A robot's harness rises through the middle of its turning base. This piece keeps it away from the gears and their grease, and stands still while gears and turret turn round it. Heights are from the floor of its recess in the base.
- Recess: Ø160, 8 deep. The reducer's output is bolted down over it, flush with its rim and open inside Ø137. An O-ring 146 x 3 in the output's face stands 0.6 mm proud and has to seal on this piece.
- A 6 mm dowel stands 4 mm out of the floor at radius 64.
- Rotating gear bore Ø106, from height 38 to 173, at up to 750 rpm.
- Turret's lip seal for Ø100, height 175 to 187, at 120 degrees a second.
- Turret deck at 189.5, not to be touched. A Ø83 plastic liner hangs from it, down to 163.5, and turns inside.
- Thirteen lines, together about Ø68, pass through and try to twist it.

The seal fixes the outside at Ø100 and the liner needs more than Ø83 inside, so I bore it 84 mm and have 8 mm of wall. That leaves 3 mm to the spinning gear bore. I turn it from C45 hollow bar, which wastes less than solid bar and gives the lip a steel track; at 120 degrees a second the lip only slides at 0.1 m/s.

The foot is a flange 8 mm thick that fills the recess, so the reducer's output holds it down through the O-ring and no screws are needed. Its thickness takes a tolerance of 0 to -0.1 mm, and I ask the base's designer for one of 0 to +0.05 mm on the recess's depth, so that the foot never keeps the output off its seat. At worst it then lies 0.15 mm low, and the O-ring is still squeezed by 0.45 mm, or 15%. The harness could still turn it, so the dowel enters a 6.2 mm hole in the underside, 4.5 mm deep and blind. The top ends at 188.5 mm, past the seal and 1 mm short of the deck. The seal's lip has to pass over this end, and a 1 mm chamfer would only reach Ø98, which can fold or cut the lip. So the outer edge is a taper to Ø94.5, 4.8 mm long at 30 degrees to the axis. It starts at height 183.7, and the lip, on the seal's grease side, runs about 5 mm lower. The track below the taper is plunge-ground to Ra 0.2 to 0.8, down to height 174, because the spiral that turning leaves can carry grease past the lip. Both ends of the bore have 2 mm chamfers, so that the cables meet no sharp edge.

The part in FreeCAD (millimetres):

```python
"""Cable tube. Its foot stands on the recess's floor, which is at z = 218 here."""

import FreeCAD as App
import Part
from FreeCAD import Vector

WIDE_SLIP = 0.12
POINT = 0.3

J1_OUTPUT = 226
TUBE_FLANGE = 160, 8  # the cable tube's, under the J1 output; its thickness has a tolerance of 0 to -0.1
DOWEL, TUBE_DOWEL = (6, 12), Vector(64, 0, J1_OUTPUT - TUBE_FLANGE[1])  # keeps the harness from turning the tube
DECK = 408
DOME_FLOOR = DECK - 0.5
TUBE_SEAL = (100, 120, 12)
TUBE_LEAD = 94.5, 4.8  # the taper that opens the seal's lip: diameter at the top, and length. The track below it is plunge-ground
TUBE_BORE = 84
TUBE_FOOT = J1_OUTPUT - TUBE_FLANGE[1]
TUBE_TOP = DOME_FLOOR - 1

flange_r = (TUBE_FLANGE[0] - WIDE_SLIP) / 2
seal_r = TUBE_SEAL[0] / 2
bore_r = TUBE_BORE / 2
flange_edge, bore_edge = 1, 2

# (r, z) outline: up the outside, then down the bore
CABLE_TUBE = [
    (flange_r - flange_edge, TUBE_FOOT),
    (flange_r, TUBE_FOOT + flange_edge),
    (flange_r, J1_OUTPUT - flange_edge),
    (flange_r - flange_edge, J1_OUTPUT),
    (seal_r, J1_OUTPUT),
    (seal_r, TUBE_TOP - TUBE_LEAD[1]),
    (TUBE_LEAD[0] / 2, TUBE_TOP),
    (bore_r + bore_edge, TUBE_TOP),
    (bore_r, TUBE_TOP - bore_edge),
    (bore_r, TUBE_FOOT + bore_edge),
    (bore_r + bore_edge, TUBE_FOOT),
]
points = [Vector(r, 0, z) for r, z in CABLE_TUBE]
section = Part.Face(Part.makePolygon(points + points[:1]))
tube = section.revolve(Vector(0, 0, 0), Vector(0, 0, 1), 360)

# blind dowel hole in the foot, with its drill point
hole_d, hole_depth = DOWEL[0] + 0.2, 4.5
hole = Part.makeCylinder(hole_d / 2, hole_depth + 0.5, TUBE_DOWEL - Vector(0, 0, 0.5))
point = Part.makeCone(hole_d / 2, 0, POINT * hole_d, TUBE_DOWEL + Vector(0, 0, hole_depth))
tube = tube.cut(hole.fuse(point))

result = tube
Part.show(result)
```
